A chain carries a row of aluminium rollers, 40 mm in diameter, past three inductive switches. The switches must ignore the rollers and respond only to this part, which tells the control where the chain stands. It sits on a chain pin of 4.45 mm diameter that sticks out 15 mm from the links. Each switch has a 12 mm face that looks straight at the pin, 22.85 mm from its axis and centred 8 mm from the links. It sees steel at up to 4 mm and aluminium at up to 1.6 mm. The part may turn on the way round the sprockets, and the signal must not change if it does. It must never come off, since packs travel below. Two per gripper.

A disc looks the same to the switch however it is turned, so the flag is a slice of round bar. At 40 mm diameter it passes the switch with 22.85 − 20 = 2.85 mm between them. That is inside the 4 mm at which steel is seen and outside the 1.6 mm for aluminium. The rollers pass at the same distance and stay unseen, so the material does the sorting: steel C45, blackened.

It is 14 mm long, a little wider than the switch's 12 mm face, and leaves 1 mm to the links when its other end is flush with the pin's.

The hole is reamed to 4.40 mm, 0.05 under the pin, and the flag is pressed on. That holds it without a screw or clip that could fall into the packs.

CAD program (build123d, mm):

```python
"""Curtain flag."""

import math
from collections import namedtuple
from build123d import *

Z = Vector(0, 0, 1)
CUT = Mode.SUBTRACT
HERE = Location()
Drilled = namedtuple("Drilled", "at along d depth tap through sink pitch ream", defaults=[0, 0, False])


def point(place, *p):
    return (place * Pos(Vector(*p))).position


def way(place, v):
    return point(place, v) - place.position


def facing(at, z_dir, x_dir=None):
    return Plane(Vector(at), x_dir=x_dir, z_dir=z_dir).location


def reamed(points, along, d, depth, through=False):
    return [Drilled(Vector(p), along, d, depth, False, through, ream=True) for p in points]


def rim(points):
    """A closed outline; a third number rounds that corner."""
    if isinstance(points, Wire):
        return points
    corners, edges, ends = [Vector(p[0], p[1]) for p in points], [], []
    for k, (p, c) in enumerate(zip(points, corners)):
        if len(p) < 3 or not p[2]:
            ends.append((c, None, c))
            continue
        u, v = (corners[k - 1] - c).normalized(), (corners[(k + 1) % len(points)] - c).normalized()
        half = math.acos(u.dot(v)) / 2
        ends.append((c + u * (p[2] / math.tan(half)), c + (u + v).normalized() * (p[2] / math.sin(half) - p[2]), c + v * (p[2] / math.tan(half))))
    for (a, middle, b), following in zip(ends, ends[1:] + ends[:1]):
        if middle is not None:
            edges.append(Edge.make_three_point_arc(a, middle, b))
        if (following[0] - b).length > 1e-6:
            edges.append(Edge.make_line(b, following[0]))
    return Wire(edges)


def oblong(x0, x1, y0, y1, r=0):
    return [(x0, y0, r), (x1, y0, r), (x1, y1, r), (x0, y1, r)]


def turned(profile, place=HERE, mode=Mode.ADD):
    """Revolves an (r, z) profile about the z axis of place."""
    return revolve(place * Plane.XZ.location * Face(rim(profile)), Axis(place.position, way(place, Z)), mode=mode)


def disc(d, z0, z1, place=HERE, mode=Mode.ADD, bore=0):
    return turned(oblong(bore / 2, d / 2, z0, z1), place, mode)


def core_d(h):
    """The drill for a hole."""
    return h.d - (h.pitch or h.ream * (0.3 if h.d <= 13 else 0.5))


def drilled_depth(h):
    return h.depth + (0 if h.ream else 3 * h.pitch or 2)


def drill(holes):
    """Cuts holes; under a blind thread, fit or countersink the drill leaves its point."""
    tools = []
    for h in holes:
        r, profile = h.d / 2, [(0, -1), (h.d / 2, -1), (h.d / 2, h.depth)]
        if h.sink:
            profile[1:2] = [(h.sink / 2 + 1, -1), (r, h.sink / 2 - r)]
        if (h.tap or h.ream or h.sink) and not h.through:
            core, floor = core_d(h) / 2, drilled_depth(h)
            profile += [(core, h.depth), (core, floor), (0, floor + 0.6 * core)]
        else:
            profile += [(0, h.depth)]
        tools.append(facing(h.at, h.along) * Solid.revolve(Plane.XZ * Face(rim(profile)), 360, Axis.Z))
    add(tools, mode=CUT)


ROLLER_D = 40
ROLLER_PIN = 4.45
FLAG_L = 14
FLAG_HOLES = reamed([(0, 0)], Z, ROLLER_PIN - 0.05, FLAG_L, True)
d = ROLLER_D
length = FLAG_L
bore = 0
holes = FLAG_HOLES

with BuildPart() as piece:
    disc(d, 0, length, bore=bore)
    if holes:
        drill(holes)

result = piece.part
```
